Fruit crates ride on flat hatches on our picking robot, and something has to keep them from sliding fore and aft. Each crate is 400 wide across the robot, 300 long and 20 kg full. On a 15° slope with a hard stop it pushes with about 100 N.

The part is welded on a 2 mm aluminium hatch, behind or in front of the crate's 400 mm side, with 2 mm of play. From the crate's face, the nearest row of hatch screws begins 35 mm away; the side rows begin 172 mm either side of the centreline. Pickers lift crates in and out over it with wet gloves. It gets painted with the hatch. Five on a robot makes 100 a year.

An upright to push against and a foot to weld down is an angle, and stock angle needs only a saw cut and a file. I take 25 × 25 × 3 in aluminium 6063, which welds to the hatch.

With 2 mm of play the foot ends 27 mm from the crate, 8 mm short of the screw heads. A length of 240 mm, centred, bears on more than half of the crate's side and stays 52 mm clear of the side screws.

If the whole 100 N pushes at the top edge, 22 mm above the foot, the upright sees 2,200 N mm. Its section modulus is 240 × 3² / 6 = 360 mm³, so the stress is 6 MPa. The height of 25 mm catches the crate's lower edge, and a picker only has to lift that far.

A saw cut alone leaves the upright's two top corners square and its edges sharp, and they can cut a hand that comes down on them with a crate. So I round both corners to 5 mm, and break the saw-cut ends and the top edges by 0.5 mm. The edges that lie on the hatch stay square, and so does the foot's long upper edge, which is not sawn and is only 3 mm above the hatch.

The part in build123d (millimetres):

```python
"""Crate stop."""

from build123d import *

CRATE_STOP, CRATE_STOP_T, CRATE_STOP_LONG = 25, 3, 240  # stock angle
CRATE_STOP_R, CRATE_STOP_BREAK = 5, 0.5  # top corners and edges, for the pickers' hands


def outline(points, plane=Plane.XY):
    """A closed outline. A third number rounds that corner or, if it is negative, chamfers it."""
    area = sum(a[0] * b[1] - a[1] * b[0] for a, b in zip(points, [*points[1:], points[0]]))
    with BuildSketch() as sketch:
        Polygon(*[p[:2] for p in points[:: 1 if area > 0 else -1]], align=None)
        for u, v, size in (p for p in points if len(p) > 2 and p[2]):
            (fillet if size > 0 else chamfer)(sketch.vertices().sort_by_distance((u, v, 0))[0], abs(size))
    return plane * sketch.sketch


def crate_stop_section():
    """The crate stands at -y."""
    wide, thick = CRATE_STOP, CRATE_STOP_T
    return outline([(0, 0), (wide, 0), (wide, thick), (thick, thick), (thick, wide), (0, wide)], Plane.YZ)


with BuildPart() as angle:
    extrude(crate_stop_section(), CRATE_STOP_LONG / 2, both=True)
    fillet(angle.edges().filter_by(Axis.Y).group_by(Axis.Z)[-1], CRATE_STOP_R)
    sharp = angle.edges()
    top, foot_ends = sharp.filter_by(Axis.X).group_by(Axis.Z)[-1], sharp.filter_by(Axis.Y).group_by(Axis.Z)[1]
    chamfer([*top, *foot_ends, *sharp.filter_by(Axis.Z), *sharp.filter_by(GeomType.CIRCLE)], CRATE_STOP_BREAK)  # the edges on the hatch stay square

result = angle.part
```
